Close the belt drive on each side of a robot's wrist against weld spatter and knocks. One design has to serve both sides.

Datum: the wrist's flat cheek, origin on the front shaft. The rear shaft is at x −239 on one side and at −164 on the other. The cheek's edge is the same on both: an arc of 72 mm radius round the front shaft and one of 58 round x −239, joined by tangents. Ten M5 threads, 9.5 mm deep, lie at (64.5, 0), (37, ±52.8), (−20, ±63.3), (−95, ±58.9), (−225, ±51.3) and (−289.5, 0).

Pulleys, 42 mm across, and their belt stand up to 26 mm off the cheek. On one side a zeroing gauge with an 11 mm neck rises 31 mm at (−50, −4); fitters must reach it, and the belt, with the cover in place. Yearly need: 200.

A knock-proof shell with a rounded edge is hard to fold from sheet, and 200 a year don't pay for a die. So the cover is sand-cast in A356, rim upward, and only the rim is faced.

It follows the cheek's outline and stands 34 mm high. With a 5 mm top, 29 mm remain inside, 3 mm more than the pulleys need. The rim is 14 mm wide, enough for the ten M5 screws, whose seats lie 22 mm below the top. The outer edge is rounded by 25 mm, so that hoses and fixtures slide off. The round sets the depth of the seats. Only 12 mm below the top, it falls away under the heads, which would stand about 3 mm out of it, overhang their seats by 0.7 mm and catch the hoses. At 18 mm the heads would clear it by barely 0.1 mm, less than a sand casting can stray. At 22 mm, 12 above the rim's face, they lie 1.5 mm within the round, and screws M5 × 20 reach 8 mm into the threads. The thin lip that each seat leaves toward the cover's edge is sharp in the model; it is blunted by hand after drilling, to spare the hoses.

The gauge is taller than the room inside. A 38 mm port at x −52 gives it space and lets a fitter reach gauge and belt; a bought blind grommet closes it, flush in a shallow dimple. The outline is symmetrical about the line of the shafts, so the same casting fits either side.

The model, in OpenSCAD:

```openscad
// Wrist cover.

$fn = 180;
eps = 0.01;

SCREW_CLEAR = 5.5;  // M5, ISO 273 medium
SCREW_COUNTERBORE = 10;
CHEEK_FRONT_R = 72;
CHEEK_REAR_R = 58;
A5_APEX_X = -239;
COVER_H = 34;
COVER_RIM = 14;
COVER_TOP = 5;
COVER_ROUND = 25;
COVER_GRIP = 12;  // the low grip keeps the heads of the screws M5 x 20 within the round
COVER_DIMPLE = [-52, 46, 1.5];  // x, diameter, depth
COVER_PORT = 38;  // under the cap in the dimple: the way to the belt and to the zeroing gauge
ROOM_ROUND = 9;
ROUND_STEPS = 24;


// A drafted disc with a rounded top edge; taper is the loss of radius over the height h.
module dome(r, taper, h, round_r, below = 0) {
    lean = atan(taper / h);
    cx = r - (h - round_r) * tan(lean) - round_r / cos(lean);
    rotate_extrude()
        polygon([
            [0, -below],
            [r + below * tan(lean), -below],
            for (i = [0 : ROUND_STEPS])
                let (a = lean + (90 - lean) * i / ROUND_STEPS)
                [cx + round_r * cos(a), h - round_r + round_r * sin(a)],
            [0, h]
        ]);
}

// Two arcs and their tangents, round the front shaft and the rear one at x -239.
module cheek(inset, taper, h, round_r, below = 0) {
    hull() {
        dome(CHEEK_FRONT_R - inset, taper, h, round_r, below);
        translate([A5_APEX_X, 0, 0])
            dome(CHEEK_REAR_R - inset, taper, h, round_r, below);
    }
}

screw_front = CHEEK_FRONT_R - COVER_RIM / 2 - 0.5;
screw_rear = CHEEK_REAR_R - COVER_RIM / 2 - 0.5;

function flank(x) = [x, screw_front + (screw_rear - screw_front) * x / A5_APEX_X];

side = [screw_front * [cos(55), sin(55)], flank(-20), flank(-95), flank(-225)];
cover_screws = [
    [screw_front, 0],
    each side,
    [A5_APEX_X - screw_rear, 0],
    for (p = side) [p[0], -p[1]]
];

module cover_body() {
    x = COVER_DIMPLE[0];
    d = COVER_DIMPLE[1];
    deep = COVER_DIMPLE[2];
    difference() {
        cheek(0, 1, COVER_H, COVER_ROUND);
        translate([x, 0, COVER_H - deep])
            cylinder(h = deep + eps, r1 = d / 2 - deep, r2 = d / 2 + eps);
    }
}

module cover_room() {
    cheek(COVER_RIM, 2, COVER_H - COVER_TOP, ROOM_ROUND, below = eps);
}

module screw_holes() {
    for (p = cover_screws)
        translate([p[0], p[1], 0]) {
            translate([0, 0, -1])
                cylinder(h = COVER_GRIP + 2, d = SCREW_CLEAR);
            translate([0, 0, COVER_GRIP])
                cylinder(h = COVER_H - COVER_GRIP + 1, d = SCREW_COUNTERBORE);
        }
}

module port() {
    translate([COVER_DIMPLE[0], 0, COVER_H - COVER_DIMPLE[2] - COVER_TOP - 1])
        cylinder(h = COVER_TOP + 1.5, d = COVER_PORT);
}

difference() {
    cover_body();
    cover_room();
    screw_holes();
    port();
}
```
